- Bears the hinge pin of a support arm on an induction heater. Each of the two hinges has one at the top and one at the bottom, so 1,600 are needed a year.
- It must also insulate. A steel ring lying on both arms would otherwise close a loop through the metal base, and the field drives 1.5 V round such a loop.
- Base: 16 H7 hole. The upper mouth is flat, and the arm's steel plate lies 4 mm above it. The lower mouth has a recess 26 mm across, with 4.6 mm from its seat to the arm's lug, of which a wave washer 22 mm across takes 0.6 mm.
- Pin: 11.85 mm, swinging through 125° by hand, without grease.
- If the hinge's glide stands off the bench, the upper bush takes up to 740 N along the pin.
- Work at up to 200 °C lies on the steel plate.

Insulation, dry running and heat from the plate above have to come from one material. PEEK does all three and stands about 250 °C. Acetal would soften under a plate at 200 °C.

The bush is turned from rod, with seat, shoulder and bore in one chucking so that they run true to each other. The barrel is 15 mm long and 16.09 mm across, a press fit in the 16 mm hole. Pressing can close the 12 mm bore by up to 0.09 mm, which still leaves 0.06 mm round the 11.85 mm pin.

The flange is 24 mm across and 4 mm thick. It fills the gap under the arm's plate and keeps steel and base apart. On the ring between 16 and 24 mm, 740 N gives 740 / 251 mm² = 3 MPa. At the bottom the same flange fits the recess and leaves the wave washer its 0.6 mm. Chamfers of 0.5 mm ease pressing in.

CAD program (build123d, mm):

```python
"""Pivot bush. It also insulates: a bearing on both arms closes no loop through the base."""

from build123d import *

ON_PLANE = (Align.CENTER, Align.CENTER, Align.MIN)
UNDER_PLANE = (Align.CENTER, Align.CENTER, Align.MAX)
PIVOT_D = 12
BUSH_D = 16
BUSH_LENGTH = 15
BUSH_FLANGE = 24
BUSH_FLANGE_T = 4
BUSH_PRESS = 0.09

with BuildPart() as bush:
    Cylinder(BUSH_FLANGE / 2, BUSH_FLANGE_T, align=ON_PLANE)
    Cylinder((BUSH_D + BUSH_PRESS) / 2, BUSH_LENGTH, align=UNDER_PLANE)
    Hole(PIVOT_D / 2)
    rims = bush.edges().filter_by(GeomType.CIRCLE).group_by(Axis.Z)
    chamfer([*rims[0], *rims[-1]], 0.5)

result = bush.part
```
